- Keeps hands off the live studs of four contactors on an upright panel.
- Datum: the panel's face and middle.
- Contactors: round, 54 across, at ±30 and ±90 along the panel. Their bodies end 58 above it and the studs 76.
- Each has two M8 studs, 27 apart, and two leads about 10 thick that leave downward.
- The panel has two M5 threads at ±60, 23 above its middle.
- 355 V when armed. Disarming cuts the leads off, but those to the motor controllers stay charged until the controllers' capacitors have drained.
- Vibration, outdoor air.
- Must come off for service with a hex key.
- Four hoods a year.

Only the studs need covering, so the hood is a shallow cap, 239 × 62, from 52 to 82 above the panel. Its rim drops 6 mm past the contactors' tops, with 2 mm between the long walls and the bodies and 0.5 at the ends, so only the gaps between the bodies and in the corners stay open. The roof is 4 mm above the studs.

PA12 insulates. Printing it from powder needs no mould, which suits four a year, and lets two posts grow from the 2 mm shell. The posts are 15 mm thick and stand on the panel between the contactors. Deep counterbores let 60 mm screws hold them, with their heads seated 30 mm below the surface.

Eight notches, 22 wide, open the lower wall for the leads. They are 23 high, so that lugs pass too. A finger could still enter there, or beside a lead from below, and reach a stud at 355 V. So the hood alone keeps hands off, but not fingers: one 12 mm thick passes the notches, and also the gaps between the bodies, which are up to 18 across. The designer of the supply leads is therefore asked for an insulating rubber boot on each stud, eight to a panel, rated for 600 V and with 2 mm walls, over its nut and lug. It slides onto its lead before the lug is crimped. The boots end 78 above the panel and the roof's inside is at 80, so the hood clears them by 2 mm. Until all eight are on, no channel is armed. The boots stay on when the hood comes off, and a stud is measured for leftover charge as soon as its boot is lifted, before anyone touches it. The meter's other probe goes to the minus terminal of that stud's motor controller: only plus leads come to this panel and both poles float, so a reading to the frame or to another stud can be near zero while the capacitors are still charged.

The model, in FreeCAD:

```python
"""Terminal hood. Keeps hands off the studs of four contactors; the leads leave by notches in its lower wall.
z = 0 is the panel's face, and +y points down the panel. A rubber boot on each stud, which comes with its lead, keeps
fingers off; the roof clears it by 2."""

import FreeCAD as App
import Part
from FreeCAD import Vector

CLEAR = {3: 3.4, 4: 4.5, 5: 5.5, 6: 6.6, 8: 9, 10: 11}  # ISO 273 clearance holes
LANES = (-90, -30, 30, 90)  # one contactor and one pair of supply leads for each motor
HOOD, HOOD_RIM, HOOD_WALL, HOOD_POSTS, HOOD_NOTCH = (239, 62, 82), 52, 2, [(-60, -23), (60, -23)], (22, 32, 75)  # notch: width, pitch, top


def rounded_box(length, width, bottom, top, radius):
    box = Part.makeBox(length, width, top - bottom, Vector(-length / 2, -width / 2, bottom))
    return box.makeFillet(radius, [e for e in box.Edges if e.BoundBox.ZLength > (top - bottom) / 2])


length, width, top = HOOD
hood = rounded_box(length, width, HOOD_RIM, top, 8)
hood = hood.cut(rounded_box(length - 2 * HOOD_WALL, width - 2 * HOOD_WALL, HOOD_RIM, top - HOOD_WALL, 8 - HOOD_WALL))

notches = [
    Part.makeBox(HOOD_NOTCH[0], 16, HOOD_NOTCH[2],
                 Vector(lane + way * HOOD_NOTCH[1] / 2 - HOOD_NOTCH[0] / 2, width / 2 - 8, 0))
    for lane in LANES for way in (-1, 1)
]
hood = hood.cut(notches)

posts = [Part.makeCylinder(7.5, top, Vector(x, y, 0)) for x, y in HOOD_POSTS]
hood = hood.fuse(posts).removeSplitter()

for x, y in HOOD_POSTS:
    hood = hood.cut(Part.makeCylinder(CLEAR[5] / 2 + 0.1, top, Vector(x, y, 0)))
    hood = hood.cut(Part.makeCylinder(5, top - HOOD_RIM, Vector(x, y, HOOD_RIM)))

result = hood
Part.show(result)
```
